Under the tip of a manipulator's forearm, this part holds the bearings of an upright shaft from which tool and load hang: 2,700 N, with up to 800 N m of tilting. Depths count down from the forearm's mounting face, which has a 105 mm bore and six M10 threads on a 160 mm circle. The upper taper roller bearing, 95 mm outside, lies at 5 to 28 mm; the lower, 100 mm outside, at 93 to 116. They are set back to back, so their cups press towards each other. A lip seal of 110 mm outside and 10 mm width lies at 117 to 127. From 30 mm down, a brake leaves a radius of 78 mm. Workshop dust; 40 a year.

Both bearing seats must share one axis, so I turn the housing in one piece from hollow S355 bar and grind the seats. They are 0.05 mm under the cups' size. Between them the bore narrows to 88 mm and gives each cup its shoulder.

A 182 mm flange, 12 thick, meets the forearm, with a 5 mm spigot in its bore. Tilting and weight put 4 × 800 / (6 × 0.16) + 2,700 / 6 = 3.8 kN on the worst M10, little beside its preload.

Below the flange the body is 118 mm in diameter. That would leave only 4 mm round the seal, so the lowest 30 mm is a 136 mm collar, with 13 mm of wall there. The collar stays inside the brake's 78 mm radius and lets the 16 mm screw heads pass with 4 mm to spare.

The model, in CadQuery:

```python
"""Wrist housing. Z points up, and the forearm's mounting face is at z = 150."""

import cadquery as cq

CLEAR = {4: 4.5, 5: 5.5, 6: 6.6, 8: 9, 10: 11, 12: 13.5, 16: 17.5}
HOUSING_GRIP = 0.05
TONGUE_Z = 150
WRIST_Z, WRIST_FLANGE_D, WRIST_FLANGE_T, WRIST_PILOT, WRIST_BOLTS = (23, TONGUE_Z), 182, 12, 105, (80, 6, 20)
WRIST_LOWER, WRIST_LOWER_Z, WRIST_UPPER, WRIST_UPPER_Z = (65, 100, 23, 17.5), 34, (60, 95, 23, 17.5), 145
WRIST_SEAL = (80, 110, 10)
WRIST_CORE = 88


def half_section(*corners):
    """The section that is revolved about Z: (radius, z), with a chamfer as third size."""
    points = []
    for before, corner, after in zip(corners[-1:] + corners, corners, corners[1:] + corners[:1]):
        here = cq.Vector(corner[:2])
        points += [here + (cq.Vector(other[:2]) - here).normalized() * corner[2] for other in (before, after)] if corner[2:] else [here]
    return cq.Workplane("XZ").polyline(points).close()


def cup_seat(bearing):
    return (bearing[1] - HOUSING_GRIP) / 2


(bottom, face), collar, collar_z, waist, pilot = WRIST_Z, 68, 53, 59, WRIST_PILOT / 2 - 0.2
seal, lower, upper, core = WRIST_SEAL[1] / 2, cup_seat(WRIST_LOWER), cup_seat(WRIST_UPPER), WRIST_CORE / 2
seal_z, lower_z, upper_z = bottom + WRIST_SEAL[2], WRIST_LOWER_Z + WRIST_LOWER[2], WRIST_UPPER_Z - WRIST_UPPER[2]
bolt_radius, bolt_count, bolt_start = WRIST_BOLTS

housing = half_section(
    (seal, bottom, 1), (collar, bottom, 1), (collar, collar_z), (waist, collar_z), (waist, face - WRIST_FLANGE_T),
    (WRIST_FLANGE_D / 2, face - WRIST_FLANGE_T, 1), (WRIST_FLANGE_D / 2, face, 0.5), (pilot, face), (pilot, face + 5, 1), (upper, face + 5, 1),
    (upper, upper_z), (core, upper_z), (core, lower_z), (lower, lower_z), (lower, seal_z, 1), (seal, seal_z),
).revolve(360, (0, 0), (0, 1))

result = (
    housing.copyWorkplane(cq.Workplane("XY", origin=(0, 0, face)))
    .polarArray(bolt_radius, bolt_start, 360, bolt_count)
    .hole(CLEAR[10])
)
```
